Design the piece that leads vapour from a condenser's inlet socket into its coil and closes the top of the water jacket. Water at up to 0.5 bar lies beneath it, solvent vapour above.

Heights are from the jacket's upper seal plane, positive upward.

- Socket shank: fused on at +13, 24.9 mm outside, 20.9 mm inside.
- Jacket: a 2 mm wall falling outward at 47°. Its mouth is a conical seat, 30.5 mm across at −7.2 and 33.4 mm at −5.9.
- Coil: its tube, 7 mm outside with a 4 mm bore, ends at −16.25, 11 mm off the axis. It is left-handed and slopes at 9.4°.

The piece is fused to the coil first, then lowered with it through the mouth. Everything inside must fall at 8° or more towards the coil, and no wall may be under 1.2 mm after bending. We make 2,000 a year.

Two jobs meet here, a funnel and a jacket end, so I make it from two borosilicate 3.3 tubes on the flame lathe and ring-seal one into the other.

The outer tube forms the neck and flares into the missing crown of the shoulder, 2 mm thick. Its edge matches the conical seat, so it centres itself before the flame closes the seam. The inner tube forms a funnel falling at 25°, with a 1.5 mm wall. Funnel and shoulder run together in a rounded crotch, with no sharp notch on the water side.

The tail has to turn from the axis to a coil end 11 mm away within 10 mm of height. It is hooked by hand in two bends of about 5.2 mm radius and never falls at less than 9.4°. Its 1.9 mm wall thins to about 1.2 mm outside the bends. At its end it is drawn down from 7.8 to 7 mm to match the coil. The tail reaches 14.9 mm from the axis, inside the mouth's 15.25.

The part in CadQuery (millimetres):

```python
"""Upper funnel. Two tubes: the funnel with its tail, ring-sealed into the neck over the shoulder's crown."""

from math import atan, cos, pi, radians, sin, tan
import cadquery as cq

SHANK_L = 10  # plain glass between a ground taper and its flame seam
JACKET_L = 200
SHOULDER_ANGLE = 47
WALL = 2
RING_R, RING_H = 22.5 / 2, 3
WAIST_R, BULB_R, BULB_Z, BULB_L = 10.5, 13.5, 18.5, 23
MOUTH_R = 30.5 / 2
CROTCH_R, SEAL_BLEND, FLARE_ANGLE, FLARE_WALL = 9.2, 1.5, 25, 1.5  # a funnel's flare and its shoulder run together in a round crotch
TUBE_R, COIL_R, COIL_PITCH, COIL_SWEEP = 3.5, 11, 11.5, 13.5 * 360
COIL_Z, COIL_START = 28.5, -65  # its lower end: height over the lower seal, bearing
TUBE_WALL = 1.5  # 1.2 is left on the outside of the winding
TUBE_BORE_R = TUBE_R - TUBE_WALL
COIL_H = COIL_PITCH * COIL_SWEEP / 360
SLOPE = atan(COIL_PITCH / (2 * pi * COIL_R))
KNEE_OUT, ELBOW_H = 12.4, 5
TAIL_WALL = 1.9  # 1.2 is left on the outside of the bends
TAIL_R = TUBE_BORE_R + TAIL_WALL
LEAD = 10  # degrees of the helix over which a tail's wall runs down to the coil's
LEAD_H = COIL_PITCH * LEAD / 360
HEADING = cq.Vector(0, -cos(SLOPE), sin(SLOPE))
KNEE, ELBOW = cq.Vector(COIL_R, 0, 0) + HEADING * KNEE_OUT, cq.Vector(0, 0, ELBOW_H)  # where the bends' tangents meet
TAIL_H = ELBOW_H + (ELBOW - KNEE).Length - KNEE_OUT
FUNNEL_H = JACKET_L - COIL_Z - COIL_H - LEAD_H - TAIL_H


def conical(point, angle, lift=0):
    """A conical face through a point, or a wall's thickness above that; gives the face's point at any radius."""
    return lambda r, *corner: (r, point[1] + (r - point[0]) * tan(radians(angle)) + lift / cos(radians(angle)), *corner)


shoulder, shoulder_in = (conical((RING_R, 0), -SHOULDER_ANGLE, lift) for lift in (0, -WALL))
funnel, funnel_in = (conical(shoulder_in(CROTCH_R), FLARE_ANGLE, lift) for lift in (0, FLARE_WALL))
MOUTH_OUTER, MOUTH_INNER = shoulder(MOUTH_R + WALL * sin(radians(SHOULDER_ANGLE))), shoulder_in(MOUTH_R)  # a conical seat, which centres the crown
BULB_SEAM = (WAIST_R + (BULB_R - WAIST_R) * (BULB_L - SHANK_L - RING_H) / (BULB_Z - RING_H), BULB_L - SHANK_L)
CROWN_OUTER = [MOUTH_OUTER, (RING_R, 0, SEAL_BLEND), (RING_R, RING_H - 1, 1), (WAIST_R, RING_H, SEAL_BLEND), BULB_SEAM]
CROWN_INNER = [MOUTH_INNER, shoulder_in(WAIST_R - WALL), (WAIST_R - WALL, RING_H, 4), (BULB_SEAM[0] - WALL, BULB_SEAM[1])]
FUNNEL_OUTER = [(TAIL_R, -FUNNEL_H), funnel(TAIL_R, 3), funnel(CROTCH_R, SEAL_BLEND), shoulder_in(RING_R)]
FUNNEL_INNER = [(TUBE_BORE_R, -FUNNEL_H), funnel_in(TUBE_BORE_R, 4.5), funnel_in(WAIST_R - WALL, SEAL_BLEND), (WAIST_R - WALL, RING_H - 0.5)]


def turned(section):
    """A closed half section, with its corners rounded, revolved about Z."""
    half = cq.Sketch().polygon([p[:2] for p in section + section[:1]])
    for r, z, radius in (p for p in section if len(p) == 3):
        half = half.reset().vertices(cq.NearestToPointSelector((r, z, 0))).fillet(radius)
    return cq.Workplane("XZ").placeSketch(half.reset()).revolve(360, (0, 0, 0), (0, 1, 0))


def tail_path():
    """From the helix at (COIL_R, 0, 0) up to the axis."""
    rise = (ELBOW - KNEE).normalized()
    knee_end = KNEE + rise * KNEE_OUT
    return cq.Wire.assembleEdges(
        [
            cq.Edge.makeTangentArc(cq.Vector(COIL_R, 0, 0), HEADING, knee_end),
            cq.Edge.makeTangentArc(knee_end, rise, cq.Vector(0, 0, TAIL_H)),
        ]
    )


def tail():
    """The hooked stem of a funnel, drawn down to the coil's tube at its end."""
    c, s = cos(radians(LEAD)), sin(radians(LEAD))
    start = cq.Plane((COIL_R, 0, 0), (1, 0, 0), HEADING * -1)
    coil_end = cq.Plane((COIL_R * c, COIL_R * s, -LEAD_H), (c, s, 0), (-s, c, 0))

    def lead(start_r, end_r):
        return cq.Workplane(start).circle(start_r).copyWorkplane(cq.Workplane(coil_end)).circle(end_r).loft()

    hook = cq.Workplane(start).circle(TAIL_R).circle(TUBE_BORE_R).sweep(tail_path(), transition="transformed")
    return hook.union(lead(TAIL_R, TUBE_R).cut(lead(TUBE_BORE_R, TUBE_BORE_R)))


upper_tail = (
    tail()
    .rotate((0, 0, 0), (0, 0, 1), COIL_START - COIL_SWEEP - LEAD)
    .translate((0, 0, -FUNNEL_H - TAIL_H))
)

result = (
    turned(CROWN_OUTER + CROWN_INNER[::-1])
    .union(turned(FUNNEL_OUTER + FUNNEL_INNER[::-1]))
    .union(upper_tail)
)
```
